The back wall of an electric hardening furnace is laid in courses. This piece closes the right-hand end of the lowest course, where one heater lead and one temperature probe leave the chamber.

Seen from the chamber, measured from the wall's right-hand end and the top of the footing:

- Space in the course: 146 long, 114 high and 50 deep, including 1 mm mortar joints.
- The heater lead's ceramic sleeve, 15.8 in diameter, passes straight through at 73 from the end and 91.5 up. It must draw out to the rear when a heater is changed.
- The probe's sleeve, also 15.8, passes at 120 from the end and 27 up.
- A side wall 50 thick butts against the outer end of the front face; the rest of that face stays exposed.
- Six more courses stand on top.
- Chamber air reaches 850 °C; insulating board lies behind.
- 60 needed a year.

The piece has to fill the end of a course, insulate at 850 °C and let two sleeves through at fixed places. Light firebrick does this: it bears the six courses above, leads little heat to the board behind, and can be sawn and drilled without a mould, which 60 a year would not repay.

It is sawn to 145 x 113 x 50, so that 1 mm is left for mortar in the 146 x 114 space. Both holes are 16 in diameter. That leaves 0.2 of play round a 15.8 sleeve: enough to draw the heater's sleeve out, and little for hot air to leak through.

One brick can take both holes. The upper one keeps 14.5 of brick above it, and the lower one 17.5 to the nearest end. The edges round the chamber face are broken by 1 mm, because sharp edges of this soft brick crumble.

The model, in OpenSCAD:

```openscad
// Right probe brick. The origin is the middle of its rear face; seen from the chamber, x points right and y up, and z points into the chamber.

$fn = 96;

BODY_Z0 = 630;
FRAME_T = 3;
IN_Z0 = BODY_Z0 + FRAME_T;
COLLAR_W = 830;
ARRIS = 1;  // rubbed edges of the facing bricks
MORTAR = 1;  // each brick is sawn so much under its pitch; the mortar in the joints is left out
BRICK_L = 228;
BRICK_H = 114;
BRICK_T = 50;
CLOSER_L = COLLAR_W - 3 * BRICK_L;
BACKING = 65;
COURSES = 7;
ROOM_Z0 = IN_Z0 + BACKING + BRICK_T;
COURSE_ZS = [for (k = [0 : COURSES - 1]) ROOM_Z0 + MORTAR / 2 + (k + 0.5) * BRICK_H];
COIL_X = COLLAR_W / 2 - CLOSER_L / 2;
COIL_BORE = 22;
SUPPORT_D = 20;
PEG_D = 16;
SUPPORT_RISE = (PEG_D + SUPPORT_D) / 2;  // above the middle of the course
COIL_RISE = SUPPORT_RISE - (COIL_BORE - SUPPORT_D) / 2;
LEAD_OFF = 17;
LEAD_RISE = COIL_RISE + LEAD_OFF;
SLEEVE_HOLE = 16;
// the probe, from the furnace's middle and from the ground: low down, in the air that has passed the heaters
PROBE_X = 295;
PROBE_Z = 775;
eps = 0.01;

// A flat block on z = 0.
module block(length, width, t) {
    translate([-length / 2, -width / 2, 0])
        cube([length, width, t]);
}

// A brick or block whose upper face shows, with rubbed edges and through holes [x, y, diameter].
module facing(length, width, t, holes = []) {
    difference() {
        hull() {
            block(length, width, t - ARRIS);
            block(length - 2 * ARRIS, width - 2 * ARRIS, t);
        }
        for (h = holes)
            translate([h[0], h[1], -eps])
                cylinder(d = h[2], h = t + 2 * eps);
    }
}

// A brick that takes up this length of a course.
module laid(length, holes = []) {
    facing(length - MORTAR, BRICK_H - MORTAR, BRICK_T, holes);
}

side = 1;
length = CLOSER_L;

middle = (COLLAR_W - length) / 2;

laid(length, [
    [side * (COIL_X - middle), LEAD_RISE, SLEEVE_HOLE],
    [side * (PROBE_X - middle), PROBE_Z - COURSE_ZS[0], SLEEVE_HOLE]
]);
```
